A forearm swings 150 degrees to either side of straight ahead, then a lug on it strikes a rubber buffer. Design the arm that holds the two buffers, one on each flank.

Datum: the elbow's vertical axis and the housing's underside. Your part stands on the rear face of a back plate, 90 behind the axis; the plate reaches 13 below the datum. The buffers share a cross axis, 140 behind and 43 below. They have ends of 44, barrels of 50 and M12 studs 12 long.

Two things are in the way. A pivot boss of 50 diameter crosses 130 behind and 23 above, and rocks. A brake disc of radius 92.5 turns between 18 and 26 below. Stay under 60 above the datum.

A strike pushes sideways with up to 12 kN. 60 a year.

The arm has to squeeze between boss and disc. With 3 mm of air to each, a neck 24.6 wide is left, and the sideways blow bends it there.

Thickness must therefore do the work. The buffers lie 52 mm from the neck, so 12 kN gives 623 N m. At 25 thick that is 243 MPa, inside the 345 of S355 this thick. At 20 it would be 380, and the arm would stay bent after a hard strike.

The 25 also suits the buffers: one M12 thread right through takes both 12 mm studs, end to end, with 1 mm between them.

The outline follows the obstacles: a hollow of radius 28 round the boss, and a round end of radius 25 behind the buffers. The root is 58 high, from 13 below to 45 above, for long welds on both flanks. It is laser cut and tapped.

The part in CadQuery (millimetres):

```python
"""Stop arm. Stands on the bracket's back, passes between the tip boss and the disc, and holds the buffers.

Drawn lying flat: x runs forward from the elbow's axis, y up from the housing's underside, and z through the thickness, from one flank.
"""

import math
import cadquery as cq

BOOM_L = 1475
BOSS_D = 50
ELBOW_X = BOOM_L + 130
ELBOW_Z = -23
HOUSING_BACK = 78
TONGUE_H = 13
STOP_ARM_T = 25
STOP_ARM_TOP = 45
STOP_ARM_W = 12
STOP_ARM_GAP = 3
BUMPER_D = 50
BUMPER_THREAD = 12
BUMPER_AT = (-140, -43)
BRACKET_BACK_T = 12
ELBOW_DISC_D = 185
ELBOW_DISC_TOP = -18


def belt(circles):
    """The outline that runs counter-clockwise round circles (x, y, r): r 0 is a corner, a negative r a hollow."""
    runs = []
    for (x0, y0, r0), (x1, y1, r1) in zip(circles, circles[1:] + circles[:1]):
        heading = math.atan2(y1 - y0, x1 - x0) + math.asin((r0 - r1) / math.dist((x0, y0), (x1, y1)))
        out = cq.Vector(math.sin(heading), -math.cos(heading))
        runs.append((cq.Vector(x0, y0) + out * r0, cq.Vector(x1, y1) + out * r1))
    wire = cq.Workplane("XY").moveTo(runs[0][0].x, runs[0][0].y)
    for (_, end), (following, _) in zip(runs, runs[1:] + runs[:1]):
        wire = wire.lineTo(end.x, end.y)
        if (following - end).Length > 1e-6:
            wire = wire.tangentArcPoint((following.x, following.y), relative=False)
    return wire.close()


back, (x, z) = -HOUSING_BACK - BRACKET_BACK_T, BUMPER_AT
outline = [(back, -TONGUE_H, 0), (back, STOP_ARM_TOP, 0), (back - STOP_ARM_W, STOP_ARM_TOP, 0), (BOOM_L - ELBOW_X, -ELBOW_Z, -BOSS_D / 2 - STOP_ARM_GAP), (x, z, BUMPER_D / 2),
           (-ELBOW_DISC_D / 2, ELBOW_DISC_TOP, -STOP_ARM_GAP)]

result = (
    belt(outline)
    .extrude(STOP_ARM_T)
    .faces(">Z")
    .workplane(origin=(0, 0, 0))
    .pushPoints([BUMPER_AT])
    .hole(BUMPER_THREAD)
)
```
